- Frames the top rear edge of an instrument box, where an access hatch closes. Two a year.
- Datum: the box's outer top rear edge, at the middle of its width.
- Ends: it fits between two 18 mm corner blocks, 414 mm apart, and should not stand out past them.
- Rear wall: 1.5 mm sheet, flush with the outside, starting 6.3 mm below the datum. Five M3 screws, 12 mm below the datum, at 0, ±97 and ±193. Seldom removed.
- Hatch: 1.5 mm sheet, flush with the top, ending 6.3 mm forward of the datum. Three M3 thumb screws, 12 mm forward, at 0 and ±146. Opened often.
- A finger tab on the hatch, 40 mm wide and 1.5 thick, passes out over the rear edge at the middle.
- People handle this edge with bare hands.

Two sheets meet at a right angle here, so I start from stock aluminium angle and mill it; two a year would never pay for an extrusion die. The legs are 18 mm, to match the blocks, and 5 thick. A 1.5 mm rebate starts 6 mm from the edge on both faces, so both sheets lie flush with 0.3 mm to spare. The edge left between them is rounded to 4 mm for hands.

The wall's screws hardly ever move, so they go into M3 threads in the 3.5 mm left under the rebate, seven turns. Thumb screws would soon wear such threads out. Their three holes are 4.2 mm and take self-clinching steel nuts from below.

At the middle, a notch 48 mm wide and 1.5 deep lets the tab through with 4 mm on each side at the top, and 2.5 at the notch's floor. It cuts into the rounded edge, and a plain cut would leave sharp corners just where fingers reach for the tab. So its outer edges are rounded by 0.5 mm. The notch's ends have the 1.5 mm radius that a 3 mm cutter leaves from behind, and the rounding follows them without a break.

The part in build123d (millimetres):

```python
"""Hatch rail. The origin is the brief's datum; x points forward, y down, and z runs along the edge."""

from build123d import *

SIDES = (-1, 1)
CLINCH_HOLE = 4.2  # self-clinching nut M3


def grid(us, vs):
    return [(u, v) for u in us for v in vs]


def both(*sizes):
    return sorted({s * v for v in sizes for s in SIDES})


BOX_W = 450
BOX_L = 600
BOX_H = 200
PANEL_T = 1.5
RAIL_LEG, RAIL_WALL, RAIL_BEAD, RAIL_R = 18, 5, 6, 4
RAIL_HOLE = 12  # screw line from the box's edge
LONG_HOLES, CROSS_HOLES, UPRIGHT_HOLES = both(0, 87, 178, 268), both(0, 97, 193), both(0, 68)
TAB_NOTCH = 48
TAB_NOTCH_R = 0.5  # rounding of the notch's outer edges, for bare fingers
THUMB_HOLES = both(0, 146)


def holes(face, spots, d, depth):
    with BuildSketch(face) as circles:
        with Locations(*spots):
            Circle(d / 2)
    extrude(circles.sketch, amount=depth, dir=-face.z_dir, mode=Mode.SUBTRACT)


RAIL_SECTION = [(0, 0), (RAIL_BEAD, 0), (RAIL_BEAD, PANEL_T), (RAIL_LEG, PANEL_T), (RAIL_LEG, RAIL_WALL), (RAIL_WALL, RAIL_WALL),
                (RAIL_WALL, RAIL_LEG), (PANEL_T, RAIL_LEG), (PANEL_T, RAIL_BEAD), (0, RAIL_BEAD)]
RAILS = {"long": (BOX_L, LONG_HOLES, LONG_HOLES), "cross": (BOX_W, CROSS_HOLES, CROSS_HOLES), "upright": (BOX_H, UPRIGHT_HOLES, UPRIGHT_HOLES), "hatch": (BOX_W, [], CROSS_HOLES)}


def rail(span, first, second):
    """Milled from stock angle; first and second: the threads in each leg."""
    with BuildPart() as part:
        with BuildSketch() as section:
            Polygon(*RAIL_SECTION, align=None)
            fillet(section.vertices().sort_by_distance((0, 0, 0))[0], RAIL_R)
        extrude(amount=span / 2 - RAIL_LEG, both=True)
        for face, spots in ((Plane.XZ, first), (Plane.YZ.offset(RAIL_WALL), second)):
            if spots:
                holes(face, grid([RAIL_HOLE], spots), 3, RAIL_WALL)
    return part.part


with BuildPart() as part:
    add(rail(*RAILS["hatch"]))
    holes(Plane.XZ, grid([RAIL_HOLE], THUMB_HOLES), CLINCH_HOLE, RAIL_WALL)  # steel nuts for the thumb screws
    with BuildSketch(Plane.YZ):
        SlotOverall(TAB_NOTCH, 2 * PANEL_T, rotation=90)  # its lower half is the notch, with round ends
    extrude(amount=RAIL_BEAD, mode=Mode.SUBTRACT)
    fillet(part.edges().sort_by_distance((0, 0, 0))[0], TAB_NOTCH_R)  # runs on round both ends

result = part.part
```
